One of three nested shafts in a robot's forearm bends the wrist. This is its driven wheel, and it also guides the shaft inside it. Measure z from the wheel's rear limit, along the shaft.

A module 2 pinion with 45 teeth, 20°, meshes from z = 6 to 22 at a centre distance of 126. The shaft's ground seat is Ø30.012 from z = 16, with a key 5 wide, 1.1 proud, from z = 20 to 38. At z = 40 a bearing's inner ring, bore 30, stops the wheel.

The inner shaft is located by a 25 × 37 × 7 bearing at z = 0 to 7 and sealed by an 18 × 35 × 7 lip seal at z = 8 to 15; both sit in this wheel. Outside, a 42 × 56 × 7 seal runs on it from z = 25 to 32. The next wheel, Ø166, begins at z = 25.

Rated torque 19 N·m, peak 45, at 1,445 rpm in oil. Annual need: 150.

A wheel of 81 teeth gives the centre distance of 126. With 560 N on a tooth at peak, tempered 42CrMo4 is strong enough without a quench, so hobbing finishes the teeth.

The rest of the shape is stacked along the bore. A collar of Ø46 behind the teeth makes room for the bearing, whose outer ring is bonded into a ground seat of Ø37.04. Next comes the Ø35 seat of the seal, then the bore for the shaft, ground 0.03 under its seat and shrunk on.

In front, the hub is Ø42, ground as the outer seal's track, and tapers toward its end so the lip slides on. A plain taper to Ø34 over the last 5 mm would stand at 39° to the axis; a lip wants 30° at most, or it may fold. So a 20° cone runs from Ø42 at z = 34 to Ø38.5 at z = 38.8, with Ø34 from there to the end, where the wheel meets only the bearing's inner ring. Under the seal's track the keyway leaves 4.8 mm of wall. The teeth are 15 wide and end at z = 21, which leaves 4 mm to the next wheel.

The part in FreeCAD (millimetres):

```python
"""Bend gear."""

import math
import FreeCAD as App
import Part
from FreeCAD import Vector

Z = Vector(0, 0, 1)
BOND = 0.02
HUB_GRIP = 0.009


def polar(r, angle, z=0):
    return Vector(r * math.cos(math.radians(angle)), r * math.sin(math.radians(angle)), z)


SPUR_MODULE, SPUR_WIDTH = 2, 16
SPUR_BACKLASH = 0.08
WRIST_PAIRS = {5: dict(teeth=(45, 81), x=262)}
SHAFTS = {5: dict(seat=(30, 31))}
BEARINGS = {6805: (25, 37, 7)}
OIL_SEALS = {5: (42, 56, 7), 6: (18, 35, 7)}  # each runs on the drive of its axis, and they close the elbow's oil bath
OIL_SEAL_FLOOR = {6: 271}
WHEEL_HUBS = {5: (OIL_SEALS[5][0] / 2, 17, 40)}  # radius, radius at the nose, length of the wheel
WHEEL_COLLARS = {5: (23, 6)}  # radius and length behind the teeth
WHEEL_KEY, WHEEL_KEY_SEAT = (5, 18, 3), 1.9  # DIN 6885-3, the low form


def bore_line(r, top, bottom=0):
    return [(r + 0.5, top), (r, top - 0.5), (r, bottom + 0.5), (r + 0.5, bottom)]


def turned(profile, start=0):
    """Revolves (radius, level) corners about the z axis."""
    points = [polar(r, start, z) for r, z in profile]
    return Part.Face(Part.makePolygon(points + points[:1])).revolve(Vector(), Z, 360)


def half_tooth(module, teeth, r, backlash):
    """Half the angle of a 20 degree involute tooth at radius r; it gives half the backlash of its mesh."""
    pitch_r = module * teeth / 2
    base_r = pitch_r * math.cos(math.radians(20))
    at_pitch, here = math.radians(20), math.acos(min(base_r / r, 1))
    return math.degrees((math.pi * module - backlash) / 4 / pitch_r + math.tan(at_pitch) - at_pitch - math.tan(here) + here)


def gear_outline(module, teeth, level, backlash=SPUR_BACKLASH, addendum=1, dedendum=1.25):
    """An involute gear with a tooth on its x axis."""
    tip, root = module * (teeth / 2 + addendum), module * (teeth / 2 - dedendum)
    radii = (root, (2 * root + tip) / 3, tip)
    half = [half_tooth(module, teeth, r, backlash) for r in radii]
    pitch = 360 / teeth
    edges = []
    for k in range(teeth):
        middle = k * pitch
        rise = [polar(r, middle - a, level) for r, a in zip(radii, half)]
        fall = [polar(r, middle + a, level) for r, a in zip(radii, half)][::-1]
        following = polar(root, (k + 1) * pitch - half[0], level)
        edges += [
            Part.Arc(*rise).toShape(),
            Part.Arc(rise[-1], polar(tip, middle, level), fall[0]).toShape(),
            Part.Arc(*fall).toShape(),
            Part.Arc(fall[-1], polar(root, middle + pitch / 2, level), following).toShape(),
        ]
    return Part.Face(Part.Wire(edges))


def cut_teeth(wheel, module, teeth, start, end, backlash=SPUR_BACKLASH):
    gaps = Part.makeCylinder(module * (teeth / 2 + 1.2), end - start, Vector(0, 0, start))
    gaps = gaps.cut(gear_outline(module, teeth, start, backlash, 1.05).extrude(Z * (end - start)))
    return wheel.cut(gaps)


def cut_keyway(wheel, start, end, depth, width):
    return wheel.cut(Part.makeBox(depth, width, end - start, Vector(0, -width / 2, start)))


def shaft_wheel(axis):
    """Keyed, and shrunk onto its shaft's ground seat up to the bearing or shoulder; it carries the next axis's seal.
    The 6805 in the bend gear's collar locates the inner shaft both ways."""
    r, (collar, start), (hub, nose, end) = SHAFTS[axis]["seat"][0] / 2, WHEEL_COLLARS[axis], WHEEL_HUBS[axis]
    bore, rim, (_, ring, width) = r - HUB_GRIP, start + SPUR_WIDTH - 1, BEARINGS[6805]
    seal, floor = OIL_SEALS[axis + 1][1], OIL_SEAL_FLOOR[axis + 1] - WRIST_PAIRS[axis]["x"] + start
    mouth = [(seal / 2, width + 0.8), (seal / 2 + 0.2, width), (ring / 2 + BOND, width), (ring / 2 + BOND, 0.5), (ring / 2 + 0.5, 0)]
    # a cone of 20 degrees leads the outer seal's lip on; the nose behind it meets only the bearing's inner ring
    line = [(hub, end - 6), (hub - 1.75, end - 1.2), (nose, end - 1.2), (nose, end), *bore_line(bore, end, floor), (seal / 2, floor), *mouth]
    back = [(collar - 0.5, 0), (collar, 0.5), (collar, start)]

    teeth = WRIST_PAIRS[axis]["teeth"][1]
    tip = SPUR_MODULE * (teeth / 2 + 1)
    profile = [(tip - 0.5, start), (tip, start + 0.5), (tip, rim - 0.5), (tip - 0.5, rim), (hub, rim), *line, *back]

    wheel = turned(profile, start=180 / teeth)  # the seam falls in a gap between teeth
    wheel = cut_teeth(wheel, SPUR_MODULE, teeth, start, rim)
    return cut_keyway(wheel, 0, end, r + WHEEL_KEY[2] - WHEEL_KEY_SEAT + 0.1, WHEEL_KEY[0])


result = shaft_wheel(5)
Part.show(result)
```
